Tilting arms on a glass loader have two folding stays as a last hold, should the drive and its safety nut both fail. This part anchors the lower end of one stay to the chassis.

- It is welded across the top of a cross beam, a tube of S235, 80 mm wide, 60 mm high and 4 mm in the wall. The tube's corners are rounded to 6 mm, which leaves 68 mm of flat top.
- The stay turns on a 19.95 mm pin, 5 mm behind the beam's middle. Its end is 40 mm wide and 10 mm thick, and runs beside this part with a 0.4 mm gap.
- With the arms down, the stay slopes forward and down at 17 degrees, and must clear the beam.
- When straight it pulls forward, 16 degrees above level, with about 11 kN at rest. In normal work it carries almost nothing.

240 a year are needed.

The pin's height comes from the folded stay. At 45 mm above the beam, the sloping bar passes the beam's front edge with 10 mm to spare.

The pull is nearly level, so the foot matters more than the eye. I make the foot 68 mm wide, the whole flat of the beam's top, 39 mm ahead of the pin and 29 mm behind it, and run straight flanks up to an eye of 22 mm radius. In 10 mm S235 plate, 10.6 kN at 45 mm bends the foot to 62 MPa. The stay pulls 10.4 mm beside the plate's middle, which adds a twist of about 54 MPa, and the pull's upward 3 kN adds 34 MPa. Together they come to some 134 MPa, under the yield of 235. The beam's top wall sets the foot's width. By EN 1993-1-8, 4 mm of S235 under a 52 mm plate bears 0.58 kNm of tipping or 22 kN of lift. The pull would bring 0.48 kNm and 3 kN, which uses 96% of that wall at rest and leaves nothing for a fall. Under 68 mm the wall bears 1.15 kNm or 34 kN. The pin stands 5 mm behind this foot's middle, so the pull brings 0.49 kNm and 3 kN, which uses 51%. The wall thus bears not quite twice the pull at rest. A falling load would give more and has to be tested.

The outline is laser-cut. The 20 mm hole is drilled in a jig, with a small lead-in on both faces, and needs no bush because it hardly works.

CAD program (build123d, mm):

```python
"""Restraint lug. The pin's axis is on the origin, x points to the rear and y up; the foot is at y = -45."""

import math
from build123d import *

BEAM = (80, 80, 8)
CROSS = (80, 60, 4)
LEAD_IN = 0.5
BUSH = (20, 23, 10)
BEAM_Z = 225
BEAM_TOP = BEAM_Z + BEAM[1] / 2
CROSS_TOP = BEAM_TOP + CROSS[1]
LINK_BAR = (40, 10)
STAY_FOOT = (465, 370)
Z = Vector(0, 0, 1)


def countersunk(d, head, points, along=Z, depth=None):
    with Locations(*[Plane(Vector(*p), z_dir=along) for p in points]):
        CounterSinkHole(d / 2, head / 2, depth, counter_sink_angle=90)


def seats(d, points, length):
    """Holes for pins and bushes through a piece that lies about z = 0, with a lead-in at each end."""
    for k in (-1, 1):
        countersunk(d, d + 2 * LEAD_IN, [(x, y, k * length / 2) for x, y in points], Z * k)


def lug_outline(r, foot):
    """An eye of radius r about the origin, with straight flanks to the two ends of its foot."""
    touch = []
    for (x, y), turn in zip(foot, (1, -1)):
        a = math.atan2(y, x) + turn * math.acos(r / math.hypot(x, y))
        touch.append((r * math.cos(a), r * math.sin(a)))
    with BuildSketch() as outline:
        Circle(r)
        Polygon(foot[1], foot[0], touch[0], (0, 0), touch[1], align=None)
    return outline.sketch


h = STAY_FOOT[1] - CROSS_TOP
with BuildPart() as p:
    # The foot fills the flat of the beam's top, whose middle lies 5 ahead of the pin
    extrude(lug_outline(22, [(29, -h), (-39, -h)]), amount=LINK_BAR[1] / 2, both=True)
    seats(BUSH[0], [(0, 0)], LINK_BAR[1])

result = p.part
```
